- Closes the hole where a servo's lead leaves its plastic case, and protects the lead from the edge.
- Datum: x = 0 at the case's inner face, outward positive; z = 0 at the lead's middle.
- Lead: three cores of 1.3 mm side by side, soldered to a board whose edge is at x −1.4.
- Case: wall 1.1 mm thick, with a notch 6.0 wide and 2.9 high, open at z −1.45 until a lid closes it.
- Inside, the lid leaves a gap 8.0 mm wide.
- Outside, the lead runs through a slot 9 mm wide and bends freely.
- The part is on the lead before the board goes in, and slides into the open notch.
- Dust, vibration and handling pulls, −5 to 45 °C.
- Quantity: 60,000 a year.

The notch is open until the lid goes on, so a soft plug can slide in sideways and be squeezed shut. EPDM rubber gives the squeeze and stands outdoor use.

The neck is 6.4 × 3.3 mm, 0.4 mm over the notch each way. A flange 0.9 mm thick on either side of the wall stands 0.7 mm past the notch and keeps the grommet from being pulled through. At 7.4 mm wide, the inner flange fits the lid's gap and stays 0.5 mm from the board.

The lead's slot is 1.1 mm high for 1.3 mm cores, so the rubber grips them. That grip is the solder joints' only strain relief, and needs a pull test.

Outside, a tapered tail 2.6 mm long spreads the bend, so the cores do not kink at the wall. The mould parts through the lead's plane, and a side core forms the slot.

The model, in CadQuery:

```python
"""Grommet. Along x from the case's inner face; z = 0 is the middle of the lead."""

import cadquery as cq

CASE_WALL = 1.1
CORE_D = 1.3
NECK_W, NECK_H = 6.0, 2.9
FLANGE, FLANGE_T, TAIL_L, SQUEEZE, GRIP = 0.7, 0.9, 2.6, 0.4, 0.2

flange = cq.Sketch().rect(NECK_W + 2 * FLANGE, NECK_H + 2 * FLANGE).vertices().fillet(FLANGE).reset()
tail = cq.Sketch().rect(NECK_W + FLANGE, NECK_H + FLANGE).vertices().fillet(CORE_D).reset()

grommet = cq.Workplane("YZ").rect(NECK_W + SQUEEZE, NECK_H + SQUEEZE).extrude(CASE_WALL)
for x, way in ((0, -1), (CASE_WALL, 1)):
    grommet = grommet.union(
        cq.Workplane("YZ", origin=(x, 0, 0)).placeSketch(flange).extrude(way * FLANGE_T)
    )
grommet = grommet.union(
    cq.Workplane("YZ", origin=(CASE_WALL + FLANGE_T, 0, 0))
    .placeSketch(tail)
    .extrude(TAIL_L, taper=7)
)
grommet = grommet.cut(
    cq.Workplane("YZ")
    .slot2D(2 * CORE_D + CORE_D - GRIP, CORE_D - GRIP)
    .extrude(2 * TAIL_L, both=True)
)

result = grommet
```
